The display of a handheld remote control is read through an opening of 55 x 31 mm in the plastic front, and this part closes that opening against water and knocks. It must lie flush with the front's outer face in a recess that may reach up to 8 mm beyond the opening on each side and 2.5 mm deep, and stay clear to read in sun and spray. A thousand are wanted per year.

At this volume a flat pane needs no mould, so I cut it by laser from clear acrylic sheet. Acrylic stands sunlight well, and the laser leaves a clean edge.

The pane is 65 x 41 mm. That laps the opening by 5 mm on every side, a continuous band wide enough for a watertight glue joint. Because it sits on the recess's ledge from outside, a push from a thumb or a fall presses it onto the glue instead of peeling it off.

It is 2 mm thick, which keeps it stiff over the 31 mm span and within the depth allowed. The 5 mm corner radii let the recess be moulded with rounded corners and spread the load where a sharp corner would start a crack.

The model, in build123d:

```python
"""Window."""

from build123d import *

def oblong(width, length, radius, at=(0, 0)):
    """The corners of a rounded rectangle."""
    return [(at[0] + u * width / 2, at[1] + v * length / 2, radius) for u, v in ((-1, -1), (1, -1), (1, 1), (-1, 1))]


WINDOW = (65, 41)
WINDOW_T = 2
WINDOW_PLAN = oblong(*WINDOW, 5)


def outline(corners, plane=Plane.XY):
    """A face through corners (u, v) or (u, v, radius)."""
    with BuildSketch(mode=Mode.PRIVATE) as sketch:
        Polygon(*[c[:2] for c in corners], align=None)
        for c in corners:
            if len(c) > 2 and c[2] > 0:
                fillet(sketch.vertices().sort_by_distance((c[0], c[1], 0))[0], c[2])
    return plane * sketch.sketch.face()


corners = WINDOW_PLAN
holes = []
thickness = WINDOW_T

with BuildPart() as plate:
    with BuildSketch():
        add(outline(corners))
        for at, d in holes:
            with Locations(at):
                Circle(d / 2, mode=Mode.SUBTRACT)
    extrude(amount=thickness)

result = plate.part
```
